In a film coater a glass plate, 330 × 607 × 8 and 4 kg, lies on a 2 mm pad. This part carries both above a steel deck. Datum: middle of its front edge, on the deck; y rearward, z up.

- Glass top at z 39; a further 110 N may rest on it.
- A carriage bar passes beneath and out at both sides, from y 88 to 551. At the sides it fills z 3 to 11; within x ±150 it and its screws reach z 25.
- Four M5 studs at x ±139, y 24 and 585 hold it on jacks, which lower it by up to 1.2. A spanner must reach the jacks from the side.
- A clamp bar 28 deep lies along the front: M4 screws from below at x 0 and ±110, y 14; M5 stud ends poke through at x ±148.
- Two glass stops on the rear face: M3 pairs 16 apart, about x ±100, z 19.
- Solvent and wash water. 200 a year.

Glass top at 39, less 8 of glass and 2 of pad, puts the top face at 29. In 1.2 mm sheet its underside is then at 27.8, which clears the carriage's screws by 2.8, or by 1.6 with the bed at its lowest. A thick plate would use up that gap, so I fold a shallow upside-down tray from DC01, 330 × 636, laser-cut and painted. Its walls give the stiffness.

The walls end 1.5 above the deck, so the tray can come down by 1.2 without touching. Each side wall has a slot from y 30 to 606, up to z 14. That is 3 above the bar, and the slot runs on past the bar's travel to let a spanner in. The wall above the slot is still 15 deep.

Three windows of 250 × 150 take out about 1 kg; the glass bridges them. The rear wall has holes for clinch nuts, as the sheet is too thin for M3 threads. The holes at x ±148 are 6.6, clear of the stud ends.

CAD program (build123d, mm):

```python
"""Bed support."""

from build123d import *

SIDES = (-1, 1)  # left, right
M3 = 3
M4 = 4
M5 = 5
M6 = 6
CLEARANCE = {3: 3.4, 4: 4.5, 5: 5.5, 6: 6.6, 8: 9}  # ISO 273, medium
CLINCH_HOLE = {3: 4.2, 4: 5.4}  # holes for self-clinching nuts and standoffs
CORNER_R = 3
SHEET = 1.2
BED_W = 330
BED_L = 636
BED_H = 29
BED_LIFT = 1.5  # the walls stand clear of the deck, so that the bed can be levelled
BED_CORNER, CORNER_GAP = 1, 0.3  # corner reliefs and seams
BED_SLOT = (30, 606)  # the way through the side walls for the yoke, and at each end for a spanner
BED_STUDS = [(s * 139, y) for s in SIDES for y in (24, 585)]  # M5; their spacers leave the yoke a finger's room
BED_WINDOW, BED_WINDOW_Y, BED_WINDOW_R = (250, 150), (130, 305, 480), 10
STOP_X = 100
STOP_PITCH = 16
STOP_Z = 19
BAR_W = 28
KNOB_X = 148
BAR_SCREWS = (-110, 0, 110)
YOKE_ROOM = 3  # above the deck, which is held to 1, and under the edge of the bed's slot
YOKE_T = 8
BED_SLOT_H = YOKE_T + 2 * YOKE_ROOM


def inset(points, t):
    """The line that runs t to the right of the one through points."""
    ways = [(Vector(b) - Vector(a)).normalized() for a, b in zip(points, points[1:])]
    rights = [Vector(w.Y, -w.X) for w in ways]
    mitres = [rights[0], *((a + b) / (1 + a.dot(b)) for a, b in zip(rights, rights[1:])), rights[-1]]
    return [Vector(p) + m * t for p, m in zip(points, mitres)]


def folded(plane, points, t):
    """The section of a folded sheet that lies to the right of points."""
    line, back = [Vector(p) for p in points], inset(points, t)
    with BuildSketch(plane) as section:
        Polygon(*[(p.X, p.Y) for p in back + line[::-1]], align=None)
        for k in range(1, len(line) - 1):
            turns_right = (line[k] - line[k - 1]).cross(line[k + 1] - line[k]).Z < 0
            fillet(section.vertices().sort_by_distance(line[k])[0], 2 * t if turns_right else t)
            fillet(section.vertices().sort_by_distance(back[k])[0], t if turns_right else 2 * t)
    return section.sketch


half, bend = BED_W / 2, 2 * SHEET
with BuildPart() as bed:
    extrude(folded(Plane.YZ, [(0, BED_LIFT), (0, BED_H), (BED_L, BED_H), (BED_L, BED_LIFT)], SHEET), half - bend - BED_CORNER, both=True)
    extrude(folded(Plane.XZ.offset(-BED_L / 2), [(-half, BED_LIFT), (-half, BED_H), (half, BED_H), (half, BED_LIFT)], SHEET), BED_L / 2 - bend - BED_CORNER, both=True)
    with BuildSketch(Plane.XY.offset(BED_LIFT)), Locations((0, BED_L / 2)):  # the end walls close the corners
        with GridLocations(0, BED_L - SHEET, 1, 2):
            Rectangle(BED_W, SHEET)
        with GridLocations(BED_W - SHEET, 0, 2, 1):
            Rectangle(SHEET, BED_L - 2 * (SHEET + CORNER_GAP))
    extrude(amount=BED_H - bend - BED_LIFT)
    with BuildSketch(Plane.YZ), Locations((sum(BED_SLOT) / 2, 0)):
        RectangleRounded(BED_SLOT[1] - BED_SLOT[0], 2 * BED_SLOT_H, CORNER_R)
    extrude(amount=half, both=True, mode=Mode.SUBTRACT)
    with BuildSketch(Plane.XY.offset(BED_H)):
        with Locations(*[(0, y) for y in BED_WINDOW_Y]):
            RectangleRounded(*BED_WINDOW, BED_WINDOW_R)
        with Locations(*BED_STUDS):
            Circle(M5 / 2)
        with Locations(*[(x, BAR_W / 2) for x in BAR_SCREWS]):
            Circle(CLEARANCE[M4] / 2)
        with Locations(*[(s * KNOB_X, BAR_W / 2) for s in SIDES]):
            Circle(CLEARANCE[M6] / 2)
    extrude(amount=-SHEET, mode=Mode.SUBTRACT)
    with BuildSketch(Plane.XZ.offset(-BED_L)):
        with Locations(*[(s * STOP_X, STOP_Z) for s in SIDES]), GridLocations(STOP_PITCH, 0, 2, 1):
            Circle(CLINCH_HOLE[M3] / 2)
    extrude(amount=SHEET, mode=Mode.SUBTRACT)

result = bed.part
```
